Two beams butt against opposite sides of a tie, and the load of a mast above tries to open the joints at the bottom. A part is needed underneath to hold the two beams together.

- Datum: the tie's centreline. The beams start 40 mm either side of it, are 80 mm wide and lie in one line.
- Each beam has two slots in its underside, 20 mm either side of its middle, that take M6 nuts anywhere along them.
- Pull to carry across the joint: 3.6 kN.
- The frame slides over cross members whose tops are 8 mm below the beams. Keep at least 2 mm clear of them, screw heads included.
- Other plates begin 275 mm from the datum.
- Quantity: 8 a year.

With 8 mm of height and 2 mm to keep free, the part has to be a flat plate with sunk screws. It is 5 mm S235, laser-cut to 240 × 80 mm and painted, and it passes 3 mm above the cross members.

Eight M6 countersunk screws hold it, four in each beam, at 60 and 100 mm from the middle and 20 mm either side of the centreline. Each takes 3.6 / 4 = 0.9 kN. The slots run along the pull, so the screws hold by friction alone and must be tightened to 8 N m. Each then clamps with about 8 / (0.2 × 6) = 6.7 kN and, at a friction of 0.15 under the plate and at the nut, holds 2 × 0.15 × 6.7 = 2 kN. The countersinks are 13.6 mm across, so the heads lie within the plate.

Across a row of screws, counting the full countersink as lost, (80 − 2 × 13.6) × 5 = 264 mm² remains. The stress is 14 MPa. The plate matches the beams' width, so nothing sticks out at the sides.

The part in CadQuery (millimetres):

```python
"""Joint strap, drawn upside down: z = 0 lies against the beams and the countersunk face looks down once fitted.
The origin is on the tie's centreline, and x runs along the beams."""

import cadquery as cq


def grid(xs, ys):
    return [(x, y) for x in xs for y in ys]


def pair(a, middle=0):
    return (middle - a, middle + a)


CLEAR = {3: 3.4, 4: 4.5, 5: 5.5, 6: 6.6, 8: 9}
SINK_D = 13.6  # takes the head of ISO 10642 M6
CELL = 40
FACE = 80
SLOTS = pair(CELL / 2)
STEEL_T = 5
PLATE_R = 2
STRAP_L, STRAP_SINKS = 240, grid((*pair(60), *pair(100)), SLOTS)  # takes the pull under the butt joints

strap = (
    cq.Workplane("XY")
    .box(STRAP_L, FACE, STEEL_T, centered=(True, True, False))
    .edges("|Z")
    .fillet(PLATE_R)
    .faces(">Z")
    .workplane(origin=(0, 0, STEEL_T))
    .pushPoints(STRAP_SINKS)
    .cskHole(CLEAR[6], SINK_D, 90)
)

result = strap
```
